Turned by a hand crank, this shaft drives the worm of a dividing head, and 400 are made a year. It runs in a 14 mm iron bore 74.5 mm long; measured inward from the bore's inner end, an M14 × 1 thrust nut 8 mm long comes first, then the worm from 10 to 42 mm, with a 12 mm bore and a 4 mm cross hole at 38 mm, while at the outer end the shaft must bear on a 19 mm hub and carry a crank with a 12.5 mm bore up to 17 mm long, two flats 8 mm apart in its last 4 mm, and an M5 screw. The wheel meets the worm 22 mm from the bore's end and loads it with 860 N along the shaft at 12 mm radius, 310 N sideways and 1.9 N m.

Bending where the shaft leaves its bore decides the strength. The moment is 310 × 22 + 860 × 12 = 17,100 N mm. On the thread's 12.8 mm root, with a section modulus of 204 mm³, that gives 84 MPa. Toughened 42CrMo4 carries it easily and needs no hardening afterwards that could warp the shaft. It is turned on a centre.

The diameters step down inward so that nut and worm go on from that end. The running part is 13.96 mm, for 0.04 mm of play, and its first 13 mm carry the M14 × 1 thread. The worm's seat is 12.02 mm, a light press fit, and small enough for the nut to pass over. The worm stops against the step and is pinned through a 4 mm hole.

A 19 × 3 mm collar bears on the hub and takes the thrust one way; the nut takes it the other. Beyond it a 12.5 mm end, 17.5 mm long, holds the crank, with the two flats and an M5 hole 11 mm deep.

CAD program (FreeCAD, mm):

```python
"""Worm shaft, along Z. z = 0 is where the wheel meets the worm; the bore's inner end is at z = 22, and the crank's end points up."""

import FreeCAD as App
import Part
from FreeCAD import Vector

PLAY = 0.04
WORM_L = 24
WORM_HUB_L = 8
WORM_BORE_D = 12
WORM_PRESS = 0.02
PIN_D = 4
WORM_END = WORM_L / 2 + WORM_HUB_L
PIN_Z = WORM_END - WORM_HUB_L / 2
HUB_D = 19
HUB_END = 96.5
SHAFT_D = 14
SHAFT_COLLAR_END, CRANK_D, SHAFT_END = 99.5, 12.5, 117
FLATS_AF, FLATS_L, FLATS_AT = 8, 4, -38
CRANK_SCREW_D = 5
CRANK_SCREW_DEEP = 11
EDGE = 0.5

SHAFT_SEAT_R, SHAFT_R = (WORM_BORE_D + WORM_PRESS) / 2, (SHAFT_D - PLAY) / 2
SHAFT_INNER = [(SHAFT_SEAT_R - EDGE, -WORM_END), (SHAFT_SEAT_R, 1 - WORM_END), (SHAFT_SEAT_R, WORM_L / 2), (SHAFT_R - 0.3, WORM_L / 2), (SHAFT_R, WORM_L / 2 + 0.3),
               (SHAFT_R, HUB_END), (HUB_D / 2 - EDGE, HUB_END), (HUB_D / 2, HUB_END + EDGE)]
SHAFT_OUTER = [(HUB_D / 2, SHAFT_COLLAR_END - EDGE), (HUB_D / 2 - EDGE, SHAFT_COLLAR_END), (CRANK_D / 2, SHAFT_COLLAR_END), (CRANK_D / 2, SHAFT_END)]

O, X, Z = Vector(0, 0, 0), Vector(1, 0, 0), Vector(0, 0, 1)

outline = [(0, -WORM_END), *SHAFT_INNER, *SHAFT_OUTER, (0, SHAFT_END), (0, -WORM_END)]
profile = Part.Face(Part.makePolygon([Vector(r, 0, z) for r, z in outline]))
shaft = profile.revolve(O, Z, 360)

flat = Part.makeBox(CRANK_D, CRANK_D, FLATS_L, Vector(FLATS_AF / 2, -CRANK_D / 2, SHAFT_END - FLATS_L))
flats = [flat.rotated(O, Z, FLATS_AT + turn) for turn in (0, 180)]
crank_screw = Part.makeCylinder(CRANK_SCREW_D / 2, CRANK_SCREW_DEEP, Vector(0, 0, SHAFT_END - CRANK_SCREW_DEEP))
pin = Part.makeCylinder(PIN_D / 2, 2 * HUB_D, Vector(-HUB_D, 0, -PIN_Z), X)

result = shaft.cut([*flats, crank_screw, pin])
Part.show(result)
```
